This hinged cover keeps a 12 mm finger off two screw terminals in a meter transformer and is sealed shut with a wire. Taking the hinge axis as datum, it turns in two blind seats, 2.7 mm in diameter and 1.6 deep, in cheeks 33 mm apart. It covers from 20.2 mm inward to 3.5 outward, and lands on ribs 1.9 above the axis. At the middle of the inner edge, a notch in the case, 18 wide and reaching 2 further inward, lets the nail in. A fixed catch has its face 18.9 inward and its lower edge 3.5 below; a wall stands 16.5 inward, up to 2 below. The wire leaves through a hole in the cheek, 16.8 inward and 0.5 below. It must open at least 90 degrees by fingernail with at most 20 N, indoors, for years. We need 40,000 a year.

A latch that bends each time the cover opens wants a tough plastic, so the flap is moulded in flame-retardant polyamide 6, pins and latch included. The plate is 1.6 mm thick and 32.4 wide, which leaves 0.3 at each cheek. The 2.4 mm pins turn freely in their seats.

The latch is 0.7 thick, 16 wide and 7.6 long. Its barb reaches 0.5 mm past the catch at rest. It hangs below the hinge axis, so it swings further inward as the flap lifts, and must bend about 0.85 mm to pass. That strains the root by about 1.5 x 0.7 x 0.85 / 6.7² = 2.0 %, which polyamide 6 without glass fibre bears time and again. A 25 degree ramp lets it ride off when the edge is lifted. The wall behind leaves the latch 1.4 mm, so it can't be bent far.

The plate runs 1 mm past the latch as a lip for the nail, and a slide forms the room between lip and barb. Two 4 mm square openings take the sealing wire and are far too small for a finger.

CAD program (FreeCAD, mm):

```python
"""Flap."""

import FreeCAD as App
import Part
from FreeCAD import Vector
from math import radians, tan

HALF = 19
DRAFT = 1
ROOT = 0.5
FIELD_DEEP = 0.4
CHEEK = 2.5
PANEL_X = 28.3
SLIP = 0.3
PIN_X = 48.5
PIN_D = 2.4
PIN_LONG = 1.8
FLAP_T, FLAP_TOP, FLAP_BACK, FLAP_EDGE, SKIRT, EAR = 1.6, 3.5, 3, 2, 2.5, 1.6
FLAP_WIDE = 2 * (HALF - CHEEK - SLIP)
FLAP_LONG = PIN_X - PANEL_X - 2 * SLIP
FLAP_HOLE, FLAP_HOLE_X, FLAP_HOLE_Y, NICK, NICK_AT = 4, 33, 11.3, (5, 1.4), 3
NAIL_LIP, LATCH_WIDE = 1, 16
LATCH_X, LATCH_T, LATCH_LONG = NAIL_LIP - FLAP_LONG, 0.7, 7.6
BARB, BARB_Z, BARB_RAMP = 0.8, -4.8, 25  # the ramp lets go at about 13 N under the lip
BARB_TOP = BARB_Z + BARB / tan(radians(BARB_RAMP))


def extrude_xz(points, wide):
    """Extrude an (x, z) outline to a width centred on y = 0."""
    points = [Vector(px, -wide / 2, pz) for px, pz in points]
    return Part.Face(Part.makePolygon(points + points[:1])).extrude(Vector(0, wide, 0))


def extrude_yz(points):
    """Extrude a (y, z) outline over the flap's length, both ways from x = 0."""
    points = [Vector(-FLAP_LONG, py, pz) for py, pz in points]
    return Part.Face(Part.makePolygon(points + points[:1])).extrude(Vector(2 * FLAP_LONG, 0, 0))


def edges_at(shape, *places):
    """Edges centred on y = 0 at the given (x, z) places."""
    return [e for e in shape.Edges
            if any(e.CenterOfMass.distanceToPoint(Vector(px, 0, pz)) < 0.01 for px, pz in places)]


under, back = FLAP_TOP - FLAP_T, FLAP_BACK - FLAP_T
lean, x = tan(radians(DRAFT)), -FLAP_LONG

# Plate, skirt, ears and pins
flap = extrude_xz([(x, under), (back, under), (back + (SKIRT + under) * lean, -SKIRT),
                   (FLAP_BACK - SKIRT * lean, -SKIRT), (FLAP_BACK, 0), (FLAP_BACK, FLAP_TOP), (x, FLAP_TOP)],
                  FLAP_WIDE)
flap = flap.makeFillet(FLAP_EDGE, edges_at(flap, (FLAP_BACK, FLAP_TOP)))
flap = flap.makeFillet(ROOT, edges_at(flap, (back, under)))
ears = [Part.makeBox(EAR + back + 0.5, FLAP_T, EAR + under,
                     Vector(-EAR, side * (FLAP_WIDE - FLAP_T) / 2 - FLAP_T / 2, -EAR)) for side in (1, -1)]
flap = flap.multiFuse(ears).removeSplitter()
half = FLAP_WIDE / 2
low = half - (SKIRT + 1) * lean
flap = flap.common(extrude_yz([(-half, FLAP_TOP), (-half, 0), (-low, -SKIRT - 1),
                               (low, -SKIRT - 1), (half, 0), (half, FLAP_TOP)])).removeSplitter()
pins = [Part.makeCylinder(PIN_D / 2, PIN_LONG + 1, Vector(0, side * (half - 1), 0), Vector(0, side, 0))
        for side in (1, -1)]
flap = flap.multiFuse(pins).removeSplitter()
ends = [e for e in flap.Edges if abs(e.CenterOfMass.y) > half + PIN_LONG - 0.01]
flap = flap.makeChamfer(SLIP, ends)

# Latch, set back under a lip for the fingernail; its barb rides off the catch as the lip is lifted
tip, face = under - LATCH_LONG, LATCH_X
latch = extrude_xz([(face, under), (face, BARB_TOP), (face - BARB, BARB_Z), (face - BARB, BARB_Z - 0.3), (face, tip),
                    (face + LATCH_T - LATCH_LONG * lean, tip), (face + LATCH_T, under)], LATCH_WIDE)
half = LATCH_WIDE / 2
low = half - LATCH_LONG * lean
latch = latch.common(extrude_yz([(-half, under), (-low, tip), (low, tip), (half, under)]))
flap = flap.fuse(latch).removeSplitter()
flap = flap.makeFillet(ROOT / 2, edges_at(flap, (LATCH_X, under), (LATCH_X + LATCH_T, under)))

# Openings for the sealing wire, and a nick that marks the lip
holes = [Part.makeBox(FLAP_HOLE, FLAP_HOLE, FLAP_T,
                      Vector(FLAP_HOLE_X - PIN_X - FLAP_HOLE / 2, side * FLAP_HOLE_Y - FLAP_HOLE / 2, under))
         for side in (1, -1)]
r, end = NICK[1] / 2, (NICK[0] - NICK[1]) / 2
mid, floor = x + NICK_AT, FLAP_TOP - FIELD_DEEP
a, b = Vector(mid + r, -end, floor), Vector(mid + r, end, floor)
c, d = Vector(mid - r, end, floor), Vector(mid - r, -end, floor)
nick = Part.Wire([
    Part.LineSegment(a, b).toShape(),
    Part.Arc(b, Vector(mid, end + r, floor), c).toShape(),
    Part.LineSegment(c, d).toShape(),
    Part.Arc(d, Vector(mid, -end - r, floor), a).toShape(),
])
nick = Part.Face(nick).extrude(Vector(0, 0, FIELD_DEEP))
for opening in holes + [nick]:
    flap = flap.cut(opening)

result = flap.removeSplitter()
Part.show(result)
```
